An operator steers a 250 kg load all day by two upright grips, often with gloves on, and may push one with 400 N anywhere along its length. Each grip stands between two level steel bars, 12 mm thick, whose inner faces are 604 mm apart; each bar has a 9 mm hole on the grip's axis. The grips' weight counts against the machine's payload. We need 80 a year, and worn ones are changed on the spot.

The worst push is at mid-height. With the ends taken as hinged, it gives 400 × 604 / 4 = 60 N m. A solid 20 mm bar of 6061-T6 sees 77 N/mm² and gives 3.4 mm. At 16 mm it would be 150 N/mm² and over 8 mm, which feels loose in the hand. Aluminium saves two thirds of steel's weight, and 20 mm still closes well in a glove.

The bar is sawn to 603.5 mm, give or take 0.2. The steel bars are welded into their frame, so a grip of the gap's full 604 mm has no play, and one that comes off the saw a few tenths long won't go in between them. The shorter bar has 0.3 to 0.7 mm to go in by; the screws then draw the steel bars onto its ends, and it holds them apart. Each end is drilled and tapped M8, with 17 mm of full thread. A 25 mm screw through the 12 mm bar uses 13 of them, enough for aluminium. Two screws out, and the grip is free.

CAD program (FreeCAD, mm):

```python
"""Handle."""

import FreeCAD as App
import Part
from FreeCAD import Vector

G18, G12 = 9.73, 20.96
PITCH = {4: 0.7, 5: 0.8, 6: 1, 8: 1.25, 10: 1.5, 12: 1.75, 16: 2, 20: 2.5, 22: 1.5, 30: 2, 42: 2, 60: 2, 90: 2, G18: 0.907, G12: 1.814}
FRAME_L = 604
HANDLE_D = 20
HANDLE_L = FRAME_L - 0.5  # sawn to +-0.2; the play lets it in between the welded bars


def tapped(shape, d, depth, start, direction):
    """Blind tapped hole from start along direction, drilled three pitches deeper."""
    shape = shape.cut(Part.makeCylinder(d / 2, depth, start, direction))
    return shape.cut(Part.makeCylinder(round(d - PITCH[d], 1) / 2, depth + 3 * PITCH[d], start, direction))


handle = Part.makeCylinder(HANDLE_D / 2, HANDLE_L)
handle = tapped(handle, 8, 17, Vector(0, 0, 0), Vector(0, 0, 1))
handle = tapped(handle, 8, 17, Vector(0, 0, HANDLE_L), Vector(0, 0, -1))

result = handle
Part.show(result)
```
